Three planet gears drive a gripper's crank through this part, which turns in one 17 x 26 x 5 bearing. Take the bearing's lower face as z 0. The planets, 14.8 across, run at radius 9 from z -11.6 to -5.6 in bearings with 4.3 inner rings, on 2.99 pins whose tops reach -2.1; a cage plate at -11.9 holds the pins' lower ends and has M2 screws at radius 12, midway between planets. Fixed ring teeth leave 31.7 across, and a fixed plate with a 24 hole lies from -1 to 0. The crank clamps the bearing's inner ring from above, centres by its own 17 bore, 1.4 deep, and brings three M3 screws, which reach down to 0.2, and midway between two of them a 3 mm dowel, which reaches down to 2.2, all at radius 5.5. Torque is 2.25 N m in use and 5.2 N m at the motor's peak, either way. Greased, indoors; 300 a year.

The bearing seat and the crank's pilot must share an axis, so the hub is turned in 7075-T6; posts, holes and threads are then milled.

A 30 mm flange, 3.8 thick, runs 0.8 inside the ring's teeth. Above it a 23 mm step passes the fixed plate's hole and covers the ends of the blind pin holes. A 19.6 shoulder carries the bearing's inner ring. The seat is 17.01, a light press.

At peak each planet pin takes 5.2 / (3 × 0.009) = 193 N. It is pressed 3.5 deep here and held by the cage plate at its other end, so it does not hang free. Raised pads of 4.2, 0.3 high, touch only the planet bearings' inner rings. Three 5.5 posts carry the cage and clear the planets by 0.7.

If the dowel alone took the peak torque, 945 N on 3 × 4 mm would press 79 MPa.

The part in build123d (millimetres):

```python
"""Planet carrier. Here z 0 is the flange's lower face, 5.3 below the bearing's lower face."""

import math
from build123d import *

LEAD_IN = 0.3  # chamfer on the hub's upper edge
PILOT_PLAY = 0.04  # on diameter, off the spigot
BEARING_PRESS, DOWEL_PRESS = 0.01, 0.02  # interference on diameter
BEARING_SLIDE = 0.01
REAM_STOCK, REAM_RELIEF = 0.2, 0.6  # the drill before a reamer: so much smaller, so much deeper
PITCH = {1.2: 0.25, 2: 0.4, 2.5: 0.45, 3: 0.5}  # ISO metric coarse
BOSS_H = 8.5
COVER_T = 4
HOUSING_H = 41.5
DECK_T = 8
DECK_LIP = 1
CRANK_T = 3.5
CRANK_GAP = 0.7
MODULE = 0.3
SUN_TEETH, PLANET_TEETH, PLANETS = 12, 48, 3
ORBIT = MODULE * (SUN_TEETH + PLANET_TEETH) / 2
OUTPUT_BEARING = (17, 26, 5)
PLANET_BEARING = (3, 7, 3)
PLANET_W = 2 * PLANET_BEARING[2]
CARRIER_D, CARRIER_FLANGE, CARRIER_STEP, SHOULDER_D, CARRIER_SHOULDER = 30, 3.8, (23, 4.8), 19.6, 5.3
HUB_PROUD = 1.2
HUB_SCREW_R = 5.5
HUB_THREAD = 6.7
POST_D, POST_R, POST_THREAD, THRUST_D, THRUST_H = 5.5, 12, 4.6, 4.2, 0.3
PLANET_PIN, CRANK_PIN = (PLANET_BEARING[0] - BEARING_SLIDE, 11.8), (3, 8)  # DIN 5402 needle roller; ISO 2338 dowel
CAGE_T = 2
Z_HOUSING = BOSS_H + COVER_T
Z_DECK = Z_HOUSING + HOUSING_H
Z_FLOOR = Z_DECK + DECK_T
Z_CRANK = Z_FLOOR + CRANK_GAP
Z_BEARING = Z_FLOOR - DECK_LIP - OUTPUT_BEARING[2]
Z_CARRIER = Z_BEARING - CARRIER_SHOULDER
HUB_TOP = CARRIER_SHOULDER + OUTPUT_BEARING[2] + HUB_PROUD
HUB_SEAT, HUB_PILOT = (OUTPUT_BEARING[0] + BEARING_PRESS, HUB_TOP - HUB_PROUD), (OUTPUT_BEARING[0] - PILOT_PLAY, HUB_TOP)
PLANET_PIN_DEPTH = PLANET_PIN[1] - CAGE_T - THRUST_H - PLANET_W
CRANK_PIN_DEPTH = CRANK_PIN[1] - (Z_CRANK + CRANK_T - Z_CARRIER - HUB_TOP)
POST_L = PLANET_W + 2 * THRUST_H


def polar(radius, angle):
    return radius * math.cos(math.radians(angle)), radius * math.sin(math.radians(angle))


PLANET_ANGLES = [360 / PLANETS * k for k in range(PLANETS)]
PLANET_PINS = [polar(ORBIT, a) for a in PLANET_ANGLES]
POSTS = [polar(POST_R, a + 180 / PLANETS) for a in PLANET_ANGLES]
HUB_SCREWS = [polar(HUB_SCREW_R, a + 180 / PLANETS) for a in PLANET_ANGLES]
HUB_PIN = polar(HUB_SCREW_R, 0)
UP = (Align.CENTER, Align.CENTER, Align.MIN)
DOWN = (Align.CENTER, Align.CENTER, Align.MAX)


def from_below(points, z):
    return [Location(Plane(origin=(x, y, z), z_dir=(0, 0, -1))) for x, y in points]


def from_above(points, z):
    return [Location((x, y, z)) for x, y in points]


def pilot_depth(size, depth):
    """The tap drill goes three pitches deeper than the thread."""
    return depth + 3 * PITCH[size]


def tapped(size, depth):
    """A blind tapped hole at each of the current locations."""
    Cylinder(size / 2, depth, align=DOWN, mode=Mode.SUBTRACT)
    Cylinder((size - PITCH[size]) / 2, pilot_depth(size, depth), align=DOWN, mode=Mode.SUBTRACT)


def bore(diameter, depth, lead_in=0):
    """A flat-bottomed hole at each of the current locations."""
    Cylinder(diameter / 2, depth, align=DOWN, mode=Mode.SUBTRACT)
    if lead_in:
        Cone(diameter / 2, diameter / 2 + lead_in, lead_in, align=DOWN, mode=Mode.SUBTRACT)


def reamed(diameter, depth):
    """A blind reamed hole at each of the current locations."""
    bore(diameter, depth)
    bore(round(diameter - REAM_STOCK, 1), depth + REAM_RELIEF)


def rim(part, z):
    """The outer edges of the largest flat face at that height."""
    return part.faces().filter_by(Plane.XY).filter_by_position(Axis.Z, z - 1e-4, z + 1e-4).sort_by(SortBy.AREA)[-1].outer_wire().edges()


with BuildPart() as carrier:
    for diameter, height in ((CARRIER_D, CARRIER_FLANGE), CARRIER_STEP, (SHOULDER_D, CARRIER_SHOULDER), HUB_SEAT, HUB_PILOT):
        Cylinder(diameter / 2, height, align=UP)
    chamfer(rim(carrier, HUB_TOP), LEAD_IN)
    with Locations(POSTS):
        Cylinder(POST_D / 2, POST_L, align=DOWN)
    with Locations(PLANET_PINS):
        Cylinder(THRUST_D / 2, THRUST_H, align=DOWN)
    with Locations(from_below(PLANET_PINS, -THRUST_H)):
        reamed(PLANET_PIN[0] - DOWEL_PRESS, PLANET_PIN_DEPTH)
    with Locations(from_below(POSTS, -POST_L)):
        tapped(2, POST_THREAD)
    with Locations(from_above(HUB_SCREWS, HUB_TOP)):
        tapped(3, HUB_THREAD)
    with Locations(from_above([HUB_PIN], HUB_TOP)):
        reamed(CRANK_PIN[0] - DOWEL_PRESS, CRANK_PIN_DEPTH)

result = carrier.part
```
